An encoder's signal cable leaves its plastic cover through a notch in the end wall. This part closes the notch against dust, keeps a pull off the plug inside and protects the cable from a sharp bend.

Datum: the cover's outer back face for heights, the motor's axis for distances.
- Cable: 5.5 mm jacket, centred 9.55 mm high.
- End wall: from 33.5 to 35 mm. Its notch is round below the cable, 8.5 mm across, with sides leaning out 5 degrees up to the wall's rim at 16.7 mm.
- A base plate closes the cover from above. Inside the wall its underside is at 15.5 mm.
- The part is on the cable before the cover goes on, and the notch then closes over it.
- Pull on the cable: 40 N.
- Outside, this part may not reach past 50 mm.
- Up to 90 °C. 20,000 a year.

To seal a notch with leaning sides and still grip, the part should be soft and slightly too large. I mould it in EPDM, which stands the heat, and bond it to the jacket.

Its neck follows the notch but is 0.3 mm wider on each side. The rubber beside the cable is 1.8 mm thick, so the notch squeezes it by a sixth, and the 5 degree lean leads it in. Within the wall the neck fills the notch up to the rim; further in it stops at 15.5 mm, under the base plate.

A flange 1.6 mm thick on each side of the wall, 12.1 mm wide, takes push and pull. The bond is 13 mm long on a 5.5 mm cable, so 40 N makes 0.18 MPa of shear.

Outside, an 8 mm taper from 9.1 to 7.2 mm across spreads the bend. It ends 44.6 mm from the axis.

The model, in build123d:

```python
"""Strain relief. Rubber bush, bonded to the cable's jacket and drawn free; the cover's notch squeezes its wall by a sixth. Origin: on the motor's axis, in the cover's outer back face; y runs out along the cable, z up."""

from math import cos, radians, sin, tan
from build123d import *

ENCODER_H = 18.5
BELL_Z = ENCODER_H  # top of the base plate
TAIL_L = 35
COVER_WALL = 1.5
BASE_T, REBATE_H = 3, 1.2
BASE_Z = BELL_Z - BASE_T
COVER_H = BASE_Z + REBATE_H
POST_Z = 12.5
BOARD_T = 1.2
BOARD_Z = POST_Z - BOARD_T
SOCKET_H = 3.5
CABLE_D = 5.5
CABLE_Z = BOARD_Z - SOCKET_H / 2
RELIEF_NECK_D, RELIEF_FLANGE, RELIEF_LIP, RELIEF_L, RELIEF_TIP_D = 8.5, 1.8, 1.6, 8, 7.2
RELIEF_SQUEEZE = 0.3  # of the bush's neck in the cover's notch, a side
RELIEF_LEAN = 5  # of the notch's sides, along which the mould's halves shut; it also leads the bush in
UP = (Align.CENTER, Align.CENTER, Align.MIN)


def slope(angle):
    return tan(radians(angle))


def relief_section(width, top, y, lean=0):
    """The cable's way through the end wall: round below the cable, with straight sides above it that lean out, up to that height."""
    x, z = width / 2 * cos(radians(lean)), CABLE_Z - width / 2 * sin(radians(lean))
    half = x + (top - z) * slope(lean)
    with BuildSketch(Plane.XZ.offset(-y)) as section:
        with BuildLine():
            Polyline((x, z), (half, top), (-half, top), (-x, z))
            ThreePointArc((-x, z), (0, CABLE_Z - width / 2), (x, z))
        make_face()
    return section.sketch


RELIEF_IN = TAIL_L - COVER_WALL - 0.25 - RELIEF_LIP  # its inner end
RELIEF_OUT = TAIL_L + RELIEF_LIP + RELIEF_L

wide, free = RELIEF_NECK_D + 2 * RELIEF_FLANGE, RELIEF_NECK_D + 2 * RELIEF_SQUEEZE
inner, outer = relief_section(wide, BASE_Z, RELIEF_IN), relief_section(wide, COVER_H, TAIL_L)
neck, tongue = relief_section(free, BASE_Z, RELIEF_IN, RELIEF_LEAN), relief_section(free, COVER_H, TAIL_L - COVER_WALL, RELIEF_LEAN)
with BuildPart() as bush:
    extrude(inner, amount=-RELIEF_LIP)
    extrude(neck, amount=RELIEF_IN - TAIL_L)
    extrude(tongue, amount=-COVER_WALL)
    extrude(outer, amount=-RELIEF_LIP)
    with Locations((0, TAIL_L + RELIEF_LIP, CABLE_Z)):
        Cone(RELIEF_NECK_D / 2 + 0.3, RELIEF_TIP_D / 2, RELIEF_L, rotation=(-90, 0, 0), align=UP)
    with Locations((0, RELIEF_IN, CABLE_Z)):
        Cylinder(CABLE_D / 2, RELIEF_OUT - RELIEF_IN, rotation=(-90, 0, 0), align=UP, mode=Mode.SUBTRACT)

result = bush.part
```
